- Floor of a toy turret that turns on a motor shaft. It takes the drive and carries an air pump of 58 g.
- Origin on the turning axis; x right, y forward.
- Side walls: inner faces x = ±32.5, 2.5 thick, with slots 10.2 x 2.7 at y = ±14.25 and a 2.3 x 7 screw at y 0.
- Front and rear walls: inner faces y = ±33.25.
- Shaft from below: 5.4 round, flats 3.7 apart facing ±x, ending 1.7 above the floor's underside.
- Hub below: peg 2.4 x 2 at (0, 6.5). Two 2.3 screws at (±5.3, 0) pass down into it.
- Plywood disc on top: 18 across, 2.5 thick, centred on the axis. The heads of the hub's two screws and of the shaft's end screw bear on it.
- Four leads of up to 1.2 mm rise 13.5 from the axis, at 223° from +x. Their largest plug, 5.8 x 4.5, must pass. A cable tie, 5.3 across, takes their pull.
- Loads: 0.25 N m from the shaft; 30 N pull at its end screw.
- 10,000 needed yearly.

The floor is a laser-cut 2.5 mm plywood panel, 65 x 66.1. It is held between the side walls and has 0.2 mm clearance to front and rear, so it doesn't fight those walls at assembly.

Two tabs a side, 10 long, take the torque into the walls. Between them a slit 1.5 wide and 5 deep receives the screw.

The shaft's hole is 5.6 on the round but exactly 3.7 over the flats, because play there would show as loose aim. The hub's screws cut their thread in 1.8 pilots. A 2.5 hole at (0, 6.5) takes the peg, so the hub fits one way only.

The leads need a hole that passes a plug but holds a tie. A keyhole does both: the 7.3 mm diagonal of the largest plug goes through its 8 mm eye, then the leads slide along a slot 3.6 wide, which the 5.3 mm tie can't enter.

The part in build123d (millimetres):

```python
"""Turret floor."""

from build123d import *

PLY = 2.5
PLAY = 0.2
TAB = 10
SLIT_W, SLIT_DEEP = 1.5, 5
PILOT, CLEAR = 1.8, 2.5
PLUG_HOLE, LEAD_SLOT, LEAD_SLOT_L, LEAD_SLOT_BACK = 8, 3.6, 7, 1.5
SHAFT_D = 5.4
SHAFT_FLATS = 3.7
HUB_SCREW = 5.3
PEG_R = 6.5
TURRET_W = 70
INSIDE_W = TURRET_W - 2 * PLY
CROSS_Y = 34.5
FLOOR_TAB_Y = 14.25
FLOOR_WIRE_R, FLOOR_WIRE_TURN = 13.5, 223
FLOOR_L = 2 * CROSS_Y - PLY - 2 * PLAY


def both(x, y):
    """A place and its mirror images in both axes."""
    return sorted({(sx * x, sy * y) for sx in (-1, 1) for sy in (-1, 1)})


def tabs(places, length, turn=0):
    with Locations(*places):
        Rectangle(length, PLY, rotation=turn)


def slits(places, turn=0):
    """The pilot of a screw that enters a panel's edge."""
    with Locations(*places):
        Rectangle(SLIT_W, 2 * SLIT_DEEP, rotation=turn, mode=Mode.SUBTRACT)


def holes(places, d):
    with Locations(*places):
        Circle(d / 2, mode=Mode.SUBTRACT)


def flatted(play, tight):
    """The section of the gearmotor's shaft, with play on its round and tight on its flats."""
    with BuildSketch() as section:
        Circle((SHAFT_D + play) / 2)
        Rectangle(SHAFT_FLATS - tight, 2 * SHAFT_D, mode=Mode.INTERSECT)
    return section.sketch


def hub_seat(dog_way):
    """In a driven panel: the shaft's end, the pilots of the hub's screws, and the peg that lets the hub on one way only"""
    add(flatted(PLAY, 0), mode=Mode.SUBTRACT)
    holes(HUB_SCREWS, PILOT)
    holes([(0, dog_way * PEG_R)], CLEAR)


def keyhole(r, turn):
    """The plugs pass through its eye; the leads leave by the far end of its slot, and the tie on them can't follow"""
    with Locations(Rot(0, 0, turn) * Pos(r, 0)):
        with Locations((0, (LEAD_SLOT_L - LEAD_SLOT_BACK) / 2)):
            SlotCenterToCenter(LEAD_SLOT_L + LEAD_SLOT_BACK, LEAD_SLOT, rotation=90, mode=Mode.SUBTRACT)
        holes([(0, LEAD_SLOT_L)], PLUG_HOLE)


HUB_SCREWS = both(HUB_SCREW, 0)

with BuildPart() as floor:
    with BuildSketch():
        Rectangle(INSIDE_W, FLOOR_L)
        tabs(both((INSIDE_W + PLY) / 2, FLOOR_TAB_Y), TAB, 90)
        slits(both(INSIDE_W / 2, 0), 90)
        hub_seat(1)
        keyhole(FLOOR_WIRE_R, FLOOR_WIRE_TURN)
    extrude(amount=PLY / 2, both=True)

result = floor.part
```
